- Floor under the switchgear rooms of a substation. Positions are x from the centre line and y from the front edge, in mm.
- The walls above are 2,300 wide. The next floor starts at y 1,870. Cross members 55 wide lie below, centred on y 230, 1,070 and 1,870.
- M10 bolts of the equipment: y 280 at x −930, −590, −430 and −90; x 950 at y 160 and 1,640.
- Three 10 kV cables rise at x −260, y 520, 730 and 940. Their gland nuts, 58 across corners, hang into the floor.
- The 400 V board's cable opening is 160 (x) by 380 (y) about (880, 900). Screw tips stand out below it, 140 by 410 apart. The outgoing cables pass through four holes of 63 in the plate over it, at x 915 and y 750, 826, 902 and 978.
- An arc duct, 405 by 277 inside, stands centred on (−260, 1,242). Its gas must reach the trench past a thin flap, 420 by 280, which M5 screws hold from below along y 1,242, 170 apart.
- Damp trench below. 200 a year.

Everything on this floor needs a hole in a fixed place, so it is one flat S235 sheet, 2,300 x 1,870 x 3 mm, with all its openings laser-cut in one setting.

The three 10 kV cables share a window of 200 x 560 mm. Their currents add up to zero inside it, whereas a separate hole for each would put a steel ring round one phase. The last gland nut keeps 41 mm from the window's end.

The board's window is 210 x 430 mm, 25 mm larger on each side than the board's own opening, so the screw tips hang free. The cross member at y 1,070 runs across under this window and shuts the last 47.5 mm of the board's opening. The cables miss it: their last hole ends at y 1,010, 33 mm in front of the member.

Under the arc duct lie two windows of 390 x 115 mm, together 0.09 m². The 30 mm strip between them takes the flap's three tapped M5 holes, so both wings of the flap can fold down. These windows lie between cross members, and nothing blocks the gas.

The equipment's bolts pass through holes of 11 mm.

The model, in build123d:

```python
"""Front floor."""

from itertools import product as combinations_of
from build123d import *

def row(count, pitch, middle=0):
    """Evenly spaced places about a middle."""
    return [middle + (k - (count - 1) / 2) * pitch for k in range(count)]


def grid(*rows):
    return list(combinations_of(*rows))


CLEAR = {5: 5.5, 6: 6.6, 8: 9, 10: 11, 12: 13.5, 16: 18}
CABINET_T = 2
WIDTH = 2300
FLOOR_T = 3
POST = 60
LV_DOORWAY = 1680
LV_Y = POST + LV_DOORWAY / 2
PARTITION_Y = 1870
MV_Y = 200
MV_W = 500
MV_D = 900
FEEDER_X, INCOMER_X = row(2, MV_W, -510)
LV_FRONT = 1020
MV_POLE_Y = 530
MV_FLOOR_HOLE, LV_FLOOR_HOLE, LV_CABLES_IN = (200, 560), (380, 160), 140
MV_FEET, LV_FEET = [(-170, 80), (170, 80)], [(-740, 70), (740, 70)]
ARC_DUCT = (410, 280)
RELIEF_Y = MV_Y + MV_D + CABINET_T + ARC_DUCT[1] / 2
RELIEF_WINDOW = (390, 115)
RELIEF_PITCH = 145
RELIEF_SCREWS = row(3, 170)
ENTRY_RIM = 25
CUT = Mode.SUBTRACT
X, Y, Z = Vector(1, 0, 0), Vector(0, 1, 0), Vector(0, 0, 1)


def facing(point, z_dir, x_dir=None):
    """A place at a point, with its z axis along z_dir."""
    z_dir = Vector(z_dir)
    return Location(Plane(origin=point, x_dir=x_dir or (Y if abs(z_dir.X) > 0.1 else X), z_dir=z_dir))


def block(xs, ys, zs, mode=Mode.ADD):
    """A box between two values of x, y and z."""
    with Locations(tuple(sum(pair) / 2 for pair in (xs, ys, zs))):
        Box(*(abs(b - a) for a, b in (xs, ys, zs)), mode=mode)


def holes(points, d, axis=Z, length=20, mode=CUT):
    """Round holes along an axis, each centred on its point."""
    with Locations(*[facing(p, axis) for p in points]):
        Cylinder(d / 2, length, mode=mode)


def windows(points, width, height, axis=Z, r=3, length=20):
    """Openings with round corners, each centred on its point."""
    with BuildSketch(*[Plane(facing(p, axis)) for p in points], mode=Mode.PRIVATE) as openings:
        RectangleRounded(width, height, r)
    extrude(openings.sketch, amount=length / 2, both=True, mode=CUT)


def both(half):
    return -half, half


def equipment_feet(z):
    """The bolts of the two cubicles, then those of the LV board."""
    return [(x + dx, MV_Y + y, z) for x in (FEEDER_X, INCOMER_X) for dx, y in MV_FEET] + [(LV_FRONT - y, LV_Y + x, z) for x, y in LV_FEET]


with BuildPart() as part:
    block(both(WIDTH / 2), (0, PARTITION_Y), (0, FLOOR_T))
    windows([(INCOMER_X, MV_Y + MV_POLE_Y, 0)], *MV_FLOOR_HOLE, r=20)  # supply cable
    windows([(LV_FRONT - LV_CABLES_IN, LV_Y, 0)], *(size + 2 * ENTRY_RIM for size in LV_FLOOR_HOLE[::-1]), r=20)  # outgoing cables
    holes(equipment_feet(0), CLEAR[10])
    windows(grid([INCOMER_X], row(2, RELIEF_PITCH, RELIEF_Y), [0]), *RELIEF_WINDOW, r=10)  # under the arc duct
    holes([(INCOMER_X + x, RELIEF_Y, 0) for x in RELIEF_SCREWS], 5)

result = part.part
```
